- Keeps fingers out of the place where a pinion runs on a moving rack, at the front of a kitchen machine.
- Datum: the pinion's axis, y to the rear, z up.
- The pinion's tip radius is 15.75 mm. It stands out 11 mm from the inner face of a 5 mm aluminium frame plate.
- The rack's top lies at z = −13. It travels 200 mm along y and can rise by about half a millimetre.
- A sheet wall travels with the rack, 6 mm in from the pinion's face, with 0.9 mm of side play either way. Its top lies at z = 13, and at 0.5 in a notch. Screw heads and a plate on it pass 2.2 mm from the pinion's face.
- The frame plate ends in a 45° edge, 21.6 mm from the axis, in front and above. Nothing may stand out past it.
- The frame can be drilled, and its outside is free for a tool until the gears are fitted.
- A hand may push on the part with 50 N. It gets wet with starch and vinegar.
- 200 a year.

Fingers can come from the front, from behind or from the side. I fill the space round the pinion with a solid block, but the pinion's face stays open to the side. There only the wall that travels with the rack can keep fingers out. With its side play it leaves a slot of up to 6.9 mm, for which ISO 13857 asks for a depth of 20 mm. From the wall's top it is 26 mm down to the rack, but from its notch only 13.5 mm, so there the guarding falls short. The notch must rise to z = 7.5, which makes 20.5 mm; the two screws whose heads stand in it must then be countersunk. The block is routed from acetal plate, 11 mm thick, which brings it flush with the pinion's face. Acetal stands the washing and does no harm if a tooth touches it.

The bore has a radius of 17 mm, 1.25 mm clear of the tips, and opens downward to the rack. The flat underside lies 2.5 mm above the rack, so the rack can rise in its play without rubbing. It runs from y = −32 to +26, well past the pinion on both sides.

The upper front corner is cut at 45° to stay behind the frame's edge, which leaves 4.2 mm of wall at the bore. Two M4 threads through the full thickness take screws from outside the frame, so the side toward the food has no heads.

The model, in CadQuery:

```python
"""Pinion shroud. Closes round the slide pinion down to the rack, so that no finger gets between them.

Here x runs to the rear and y up, and the pinion's axis lies at (-156, 129). z = 0 is the face toward the food; z = 11 lies on the frame."""

import cadquery as cq

BAY = 133
MODULE = 1.5
SLIDE_TEETH = 19
RAIL_Z = 92
RAIL_H = 24
RACK_H = 12
RACK_Z = RAIL_Z + RAIL_H / 2
SLIDE_PINION, SLIDE_PINION_X = (-156, RACK_Z + RACK_H - MODULE + MODULE * SLIDE_TEETH / 2 + 0.25), 122
SHROUD_SCREWS = [(-180, 126), (-140, 149)]


def plate(thickness, *corners):
    """A polygonal plate; a corner's third number rounds it."""
    body = cq.Workplane("XY").polyline([c[:2] for c in corners]).close().extrude(thickness)
    for x, y, radius in corners:
        corner = cq.selectors.NearestToPointSelector((x, y, thickness / 2))
        body = body.edges("|Z").edges(corner).fillet(radius)
    return body


low, r = RACK_Z + RACK_H + 2.5, MODULE * (SLIDE_TEETH + 2) / 2 + 1.25
shroud = (
    plate(
        BAY - SLIDE_PINION_X,
        (-188, low, 2), (-130, low, 2), (-130, 157, 4), (-158, 157, 3), (-188, 127, 3),
    )
    .faces(">Z")
    .workplane(origin=(0, 0, 0))
    .pushPoints([SLIDE_PINION])
    .hole(2 * r)
    .faces(">Z")
    .workplane(origin=(0, 0, 0))
    .pushPoints(SHROUD_SCREWS)
    .hole(4)
)

result = shroud
```
